- Two frames of a pallet truck move past each other by 110 mm. This link, with a more heavily loaded pair below it, keeps them parallel.
- Datum: the axis of its front pin.
- Second pin: 200 mm away, parallel. Both pins are 20 mm and stand still in their lugs.
- At each end the link lies between two lugs whose faces are 22 mm apart.
- Pivots: dry wrapped bushes, 20 × 23 × 20 mm, pressed into the link.
- Load: about 3 kN along the link, push or pull, from the load's tilting moment and from peak traction.
- Motion: ±16°, without regular greasing.
- Environment: indoors, dry.
- Number: 300 a year.

At 3 kN the link is lightly loaded; the bushes set its size. Their 20 mm length gives the plate its thickness and leaves 1 mm to the lug on each side. The bush pressure is 3000 / (20 × 20) = 7.5 MPa, low for a dry lining.

Each end is rounded to a radius of 21 mm about a 23 mm bore. That leaves 9.5 mm of wall to hold the pressed bush. Across the bore, (42 − 23) × 20 = 380 mm² carries the load at 8 MPa. Straight edges join the two ends, so the link doesn't narrow between them and has no weak neck.

The blank is cut from S355 plate by laser or plasma. Both holes are then bored in one clamping, since the 200 mm between them decides whether the frames stay parallel, and a reamer alone would follow the cut hole. Reaming to 23 H7 then gives the bushes their press fit. A 0.5 mm lead-in at each mouth starts the bushes straight.

CAD program (build123d, mm):

```python
"""Upper link."""

import math
from build123d import *

def polar(radius, degrees, centre=(0, 0)):
    return (centre[0] + radius * math.cos(math.radians(degrees)), centre[1] + radius * math.sin(math.radians(degrees)))


MOUTH = 0.5
LINK_L = 200
LINK_T = 20
BUSH_D = 23
YZ = Plane.YZ


def flank(a, b):
    """The outward angle of the tangent that runs counter-clockwise from one circle (u, v, radius) to the next."""
    return math.degrees(math.atan2(b[1] - a[1], b[0] - a[0]) - math.acos((a[2] - b[2]) / math.dist(a[:2], b[:2])))


def lobes(plane, *circles):
    """A lever's sketch: the band round circles (u, v, radius), listed counter-clockwise."""
    normals, edges = [flank(a, b) for a, b in zip(circles, circles[1:] + circles[:1])], []
    for k, a in enumerate(circles):
        b, start = circles[(k + 1) % len(circles)], normals[k - 1]
        sweep = (normals[k] - start) % 360
        edges.append(Edge.make_three_point_arc(*(polar(a[2], start + sweep * f, a) for f in (0, 0.5, 1))))
        edges.append(Edge.make_line(polar(a[2], normals[k], a), polar(b[2], normals[k], b)))
    return plane * Face(Wire(edges))


def pad(sketch, amount, way=None, mode=Mode.ADD):
    """Extrudes a sketch along way; without one, along the positive axis that it faces."""
    extrude(sketch, amount, dir=way or tuple(round(abs(v)) for v in sketch.normal_at()), mode=mode)


def holes(plane, diameter, centres):
    """Through holes square to a plane."""
    add([Solid.make_cylinder(diameter / 2, 5000, Plane(origin=plane.from_local_coords((*c, -2500)), z_dir=plane.z_dir)) for c in centres], mode=Mode.SUBTRACT)


def reamed(builder, plane, diameter, centres):
    """Through holes for a pin or a bush, with a lead-in at each mouth."""
    holes(plane, diameter, centres)
    chamfer([e for e in builder.edges(Select.LAST).filter_by(GeomType.CIRCLE) if abs(2 * e.radius - diameter) < 1e-6], MOUTH)


with BuildPart() as link:
    pad(lobes(YZ, (0, 0, 21), (LINK_L, 0, 21)), LINK_T)
    reamed(link, YZ, BUSH_D, [(0, 0), (LINK_L, 0)])

result = link.part
```
